Eight 6 × 6 mm rollers, climbing between two ramped rings, clamp the drive of a stepless bicycle hub in proportion to torque; this is the driven ring, with 50 Nm and 26 kN of thrust, 100,000 a year, in oil. Zero is the rollers' plane: the opposite ring's face is at −1.75 mm, with eight 4.5 degree ramps, 10 degrees long, at 48.2 mm radius; a 3 mm thick roller cage lies on zero, with a skirt of 44.8 mm radius up to 4 mm, and is sprung from two 2.5 × 6 mm pins at 47.4 mm radius, 21 degrees from a ramp's deep end. Beyond, a 75 × 100 × 4 mm needle thrust cage starts at 11.55 mm, with its 1 mm washer against a wall at 16.55; a plate 2.5 mm thick with six arms, 9 mm wide and reaching 36.8 mm radius, brings the torque at 11.75; fixed parts fill the inside up to 8.65 mm and 41 mm radius, and the shell's bore is 52.7 mm in radius.

Each roller carries 26/8 = 3.3 kN. On 5.6 mm of length that is about 2.7 GPa, so the ring is 100Cr6 at 60 HRC: forged, turned, ramps milled and polished, back ground.

The rim, 45 to 51.4 mm in radius and 9.8 mm thick, backs the rollers, but the needle cage's middle, at 43.75 mm radius, lies 4.45 mm further in, so that the needles bear partly on the web. On this lever 26 kN tilts the ring by up to 0.3 degrees, or 0.03 mm over a roller's length. The ring bears that, at some 140 MPa, but the rollers' inner ends and the needles' outer ends carry more than their share. The 2.7 GPa holds only for an even load, and the tracks still need a test at 26 kN. Its ramps match the opposite ring's, about 1.3 mm deep at the low end, with floors level along each radius so that the rollers bear on their full length. Its bore centres the cage's skirt.

The ground back is itself the needles' race, which saves a washer. A web of 2.3 mm clears the fixed parts by 0.6 mm and carries a crown of 37.4 mm radius. The crown centres needle cage and washer, stops 0.2 mm short of the wall, and has six slots, 9.2 mm wide, for the arms. Two holes 3.2 mm deep hold the pins.

CAD program (CadQuery, mm):

```python
"""Input cam ring. Its back is the thrust needles' race. Its crown centres their cage and washer, and takes the drive plate's arms.

Here z = 0 lies 17.25 mm below the rollers' plane, the same way up. THRUST_Z, CORE_Z and DRIVE_Z count from the hub's middle, 4 mm above this z = 0.
"""

import cadquery as cq
from math import atan2, cos, degrees, hypot, radians, tan

THRUST_Z = 29.8
THRUST_CAGE = (75, 100, 4)
THRUST_WASHER = (75, 100, 1)
CORE_Z = -4
RING_R = 51.4
RING_BACK = 15.5
LAND_IN = 45
ROLLERS = 8
ROLLER_D = 6
ROLLER_R = 48.2
ROLLER_Z = 17.25
RAMP, WIND, CLIMB, RAMP_END_R, RAMP_IN, RAMP_OUT = 4.5, 1.5, 10, 5, 42.5, 53
RISE = ROLLER_R * radians(1) * tan(radians(RAMP))  # for each degree that a roller climbs
RAMP_DEPTH = RING_BACK - ROLLER_Z + WIND * RISE + ROLLER_D / 2 / cos(radians(RAMP))
CAM_FACE, CAM_BACK = 2 * ROLLER_Z - RING_BACK, THRUST_Z - CORE_Z - THRUST_CAGE[2] - THRUST_WASHER[2]
WEB_IN, WEB_Z, CROWN_R, CROWN_Z = 34, 26.5, THRUST_CAGE[0] / 2 - 0.1, THRUST_Z - CORE_Z - 0.2
WEB_FILLET = 1.2
PEGS = 2
PEG_D = 2.5
PEG_DEPTH = 3.2
PEG_ANGLE = 21
PEG_R = 47.4
ARMS = 6
ARM_W = 9
ARM_R = 36.8
DRIVE_Z = CORE_Z + CAM_BACK + 0.2


def ramps(face_z, way):
    """The hollows in which the rollers climb, in a face that looks up (way 1) or down (-1). Their floors are level along each radius."""
    low = RAMP_END_R / cos(radians(RAMP)) - RAMP_DEPTH
    sections = []
    for r in (RAMP_IN, RAMP_OUT):
        run, drop = r * tan(radians(CLIMB / 2)), RISE * CLIMB / 2
        slot = cq.Workplane("YZ", origin=(r, 0, low + drop)).slot2D(
            2 * hypot(run, drop) + 2 * RAMP_END_R, 2 * RAMP_END_R, degrees(atan2(-drop, run))
        )
        sections.append(slot.val())
    hollow = cq.Solid.makeLoft(sections, True)
    face = cq.Plane(origin=(0, 0, face_z), xDir=(1, 0, 0), normal=(0, 0, way))
    return (
        cq.Workplane(face)
        .polarArray(0, -CLIMB / 2, 360, ROLLERS)
        .eachpoint(lambda place: hollow.moved(place), useLocalCoordinates=True)
    )


ring = (
    cq.Workplane("XZ")
    .moveTo(LAND_IN, CAM_FACE)
    .lineTo(RING_R, CAM_FACE)
    .lineTo(RING_R, CAM_BACK)
    .lineTo(CROWN_R, CAM_BACK)
    .lineTo(CROWN_R, CROWN_Z - 0.4)
    .lineTo(CROWN_R - 0.4, CROWN_Z)
    .lineTo(WEB_IN, CROWN_Z)
    .lineTo(WEB_IN, WEB_Z)
    .lineTo(LAND_IN - WEB_FILLET, WEB_Z)
    .tangentArcPoint((LAND_IN, WEB_Z - WEB_FILLET), relative=False)
    .close()
    .revolve(360, (0, 0, 0), (0, 1, 0))
)
ring = ring.cut(ramps(CAM_FACE, -1))

arm_slots = (
    cq.Workplane("XY", origin=(0, 0, CROWN_Z))
    .polarArray(ARM_R, 0, 360, ARMS)
    .rect(10, ARM_W + 0.2)
    .extrude(DRIVE_Z - CORE_Z - CROWN_Z)
)
peg_holes = (
    cq.Workplane("XY", origin=(0, 0, CAM_FACE))
    .polarArray(PEG_R, PEG_ANGLE, 360, PEGS)
    .circle(PEG_D / 2)
    .extrude(PEG_DEPTH)
)

result = ring.cut(arm_slots).cut(peg_holes)
```
